Inside a servo motor's rear cover, one part must place the encoder's lamp and circuit board and support its lead. Heights are from the metal bracket's face; x and y are seen from behind.

- Bracket: 21 mm centre hole, 3.2 mm hole at (25, 0), M3 threads at (±30.5, 0) and at radius 31.4 mm, 72° and 108°.
- Board: underside at 12.1 mm, 1.6 mm thick. 2.2 x 6.5 mm tapping screws at radius 23 mm on the diagonals; 2.1 mm locating holes at (-21, ±9).
- Lamp: 4.7 mm can with a 5.4 mm flange, seated at height 3 mm at (-14.5, 0). Its legs leave outward.
- A 16 mm hub turns on the axis from height 1.5 mm, with a 35 mm disc from 9.2 mm.
- Lead: 6.5 mm, along y at x = 0. A strap presses it down to height 13.3 mm, using the 72° and 108° screws.

The detector must stay within 0.2 mm of its tracks, at 100 °C.

Position is the hard part, so the holder is centred without play. A 20.8 mm spigot enters the bracket's hole, and six small ribs on it crush by 0.02 mm. A 3 mm peg sets the angle. Two 2 mm pegs then place the board in its 2.1 mm holes, either side of the detector.

It is moulded in glass-filled PBT, which stays stiff at 100 °C. The base is 2 mm thick, with a 17.6 mm hole that clears the hub by 0.8 mm all round. Four posts carry the board at 12.1 mm, with 1.9 mm holes for the tapping screws.

The lamp sits in a cup that is open outward for its legs. Two cross walls, 4 mm apart, support the lead at 13.3 mm. The bosses beside them are hollow right through, so the strap's screws hold in the metal bracket and not in plastic.

CAD program (FreeCAD, mm):

```python
"""Encoder holder. It carries lamp and board, and is the bed of the lead's clamp."""

import math
import FreeCAD as App
import Part
from FreeCAD import Vector

LEAD_IN = 0.5
M3_CLEAR = 3.4
DOWEL_D = 3
REAR_HOLE_D = 21
Z_PLATFORM = -110
BOARD_T = 1.6
HOLDER_D, HOLDER_T, HOLDER_BORE, HOLDER_PLAY = 68, 2, 17.6, 0.2
CRUSH_RIBS, CRUSH_R, CRUSH_GRIP, HOLDER_PEG_R = 6, 0.5, 0.02, 25  # ribs take up the spigot's play, and a peg clocks the holder
HOLDER_SCREW_R = 30.5
POST_R = 23
POST_D = 4.8
POST_HOLE = 1.9
POST_SCREW_L = 6.5
POST_CORE = 2.8
PILOT_AT = (-21, 9)
PILOT_POST_D = 3.6
PILOT_PEG_D = 2
TRACK_R = 14.5
DISC_T = 1
DISC_GAP = 1
H_DISC = 9.2
LED_FLANGE_D = 5.4
H_LED = 3
LED_LEG = 0.5
LED_PITCH = 2.54
LED_CUP_D, LED_LEDGE_D, H_LED_CUP = 8.2, 4.2, 6
DETECTOR = (5, 5, 0.9)  # QFN-32
H_BOARD = H_DISC + DISC_T + DISC_GAP + DETECTOR[2]
CLAMP_SCREW_R = 31.4
CLAMP_ANGLES = (72, 108)
CLAMP_ROOM = (7, 5.4)
CLAMP_BOSS_D = 6.2
CLAMP_WALL_T = 1.5
CLAMP_WALL_PITCH = 4
Z_ENCODER_LEAD = -126


def polar(radius, angle):
    return (radius * math.cos(math.radians(angle)), radius * math.sin(math.radians(angle)))


def turned(point, angle):
    c, s = polar(1, angle)
    return (point[0] * c - point[1] * s, point[0] * s + point[1] * c)


def quartered(point):
    return [turned(point, angle) for angle in range(0, 360, 90)]


HOLDER_SCREWS = [(-HOLDER_SCREW_R, 0), (HOLDER_SCREW_R, 0)]
POSTS = quartered(polar(POST_R, 45))
PILOTS = [(PILOT_AT[0], side * PILOT_AT[1]) for side in (-1, 1)]
CLAMP_SCREWS = [polar(CLAMP_SCREW_R, angle) for angle in CLAMP_ANGLES]
CLAMP_X, CLAMP_Y = CLAMP_SCREWS[0]
H_LEAD = Z_PLATFORM - Z_ENCODER_LEAD
H_CLAMP = H_LEAD - CLAMP_ROOM[1] / 2


def half_section(points):
    """A closed (radius, z) outline to revolve about Z."""
    return Part.Face(Part.makePolygon([Vector(r, 0, z) for r, z in points + points[:1]]))


def peg(radius, length):
    """A moulded peg up from the origin, with a lead-in."""
    section = half_section([(0, 0), (radius, 0), (radius, length - LEAD_IN), (radius - LEAD_IN / 2, length), (0, length)])
    return section.revolve(Vector(0, 0, 0), Vector(0, 0, 1), 360)


def at(shape, points, z, flip=False):
    turn = App.Rotation(Vector(1, 0, 0), 180 if flip else 0)
    return [shape.transformed(App.Placement(Vector(x, y, z), turn).toMatrix()) for x, y in points]


def post_cores():
    """The posts are hollow from below, up to where their screws' holes end; the clamp's bosses are hollow right through."""
    return (at(Part.makeCone(POST_CORE / 2, POST_CORE / 2 - 0.2, H_BOARD - POST_SCREW_L), POSTS, 0)
            + at(Part.makeCone(M3_CLEAR / 2 + 0.15, M3_CLEAR / 2, H_CLAMP), CLAMP_SCREWS, 0))


spigot, lean = (REAR_HOLE_D - HOLDER_PLAY) / 2, math.tan(math.radians(1))
holder = half_section([(HOLDER_BORE / 2, -HOLDER_T), (spigot - 0.3, -HOLDER_T), (spigot, 0.3 - HOLDER_T), (spigot, 0), (HOLDER_D / 2, 0),
                       (HOLDER_D / 2 - 0.1, HOLDER_T), (HOLDER_BORE / 2 + 0.1, HOLDER_T)]).revolve(Vector(0, 0, 0), Vector(0, 0, 1), 360)
posts = []
for places, diameter in ((POSTS, POST_D), (PILOTS, PILOT_POST_D)):
    post = Part.makeCone(diameter / 2 + (H_BOARD - HOLDER_T) * lean, diameter / 2, H_BOARD - HOLDER_T)
    posts += at(post, places, HOLDER_T)
holder = holder.fuse(posts).removeSplitter()
feet = [e for e in holder.Edges
        if isinstance(e.Curve, Part.Circle) and e.Curve.Radius < POST_D and abs(e.CenterOfMass.z - HOLDER_T) < 1e-4]
holder = holder.makeFillet(HOLDER_T / 4, feet)

ribs = [polar(REAR_HOLE_D / 2 + CRUSH_GRIP - CRUSH_R, 360 * k / CRUSH_RIBS) for k in range(CRUSH_RIBS)]
pegs = at(peg(CRUSH_R, HOLDER_T - 0.4), ribs, 0, flip=True)
pegs += at(peg(DOWEL_D / 2, HOLDER_T), [(HOLDER_PEG_R, 0)], 0, flip=True)
pegs += at(peg(PILOT_PEG_D / 2, BOARD_T + LEAD_IN), PILOTS, H_BOARD)
holder = holder.fuse(pegs).removeSplitter()
holder = holder.cut(at(Part.makeCone(POST_HOLE / 2, POST_HOLE / 2 - 0.07, POST_SCREW_L), POSTS, H_BOARD, flip=True))

clamp = at(Part.makeCone(CLAMP_BOSS_D / 2 + H_CLAMP * lean, CLAMP_BOSS_D / 2, H_CLAMP), CLAMP_SCREWS, 0)
for y in (CLAMP_Y - CLAMP_WALL_PITCH / 2, CLAMP_Y + CLAMP_WALL_PITCH / 2):
    outlines = []
    for z, grow in ((H_CLAMP, 0), (0, H_CLAMP * lean)):
        dx, dy = CLAMP_X + grow, CLAMP_WALL_T / 2 + grow
        outlines.append(Part.makePolygon([Vector(-dx, y - dy, z), Vector(dx, y - dy, z), Vector(dx, y + dy, z),
                                          Vector(-dx, y + dy, z), Vector(-dx, y - dy, z)]))
    clamp.append(Part.makeLoft(outlines, True, True))
holder = holder.fuse(clamp).removeSplitter()
holder = holder.cut(post_cores())

# the lamp's cup and ledge, open to the outside for its legs
cup_h = H_LED_CUP - HOLDER_T
cup = Part.makeCone(LED_CUP_D / 2, LED_CUP_D / 2 - cup_h * lean, cup_h, Vector(-TRACK_R, 0, HOLDER_T))
for bore, bottom, top in ((LED_FLANGE_D + 0.06, H_LED, H_LED_CUP), (LED_LEDGE_D, HOLDER_T, H_LED)):
    cup = cup.cut(Part.makeCone(bore / 2 + (bottom - HOLDER_T) * lean, bore / 2 + (top - HOLDER_T) * lean, top - bottom,
                                Vector(-TRACK_R, 0, bottom)))
slot = (LED_PITCH + LED_LEG + 0.2) / 2
slot_top = slot + cup_h * lean
slot_section = Part.Face(Part.makePolygon([Vector(-TRACK_R, -slot, HOLDER_T), Vector(-TRACK_R, slot, HOLDER_T),
                                           Vector(-TRACK_R, slot_top, H_LED_CUP), Vector(-TRACK_R, -slot_top, H_LED_CUP),
                                           Vector(-TRACK_R, -slot, HOLDER_T)]))
cup = cup.cut(slot_section.extrude(Vector(-LED_CUP_D, 0, 0)))
holder = holder.fuse(cup).removeSplitter()

holder = holder.cut(at(Part.makeCylinder(M3_CLEAR / 2, HOLDER_T), HOLDER_SCREWS, 0))

result = holder.removeSplitter()
Part.show(result)
```
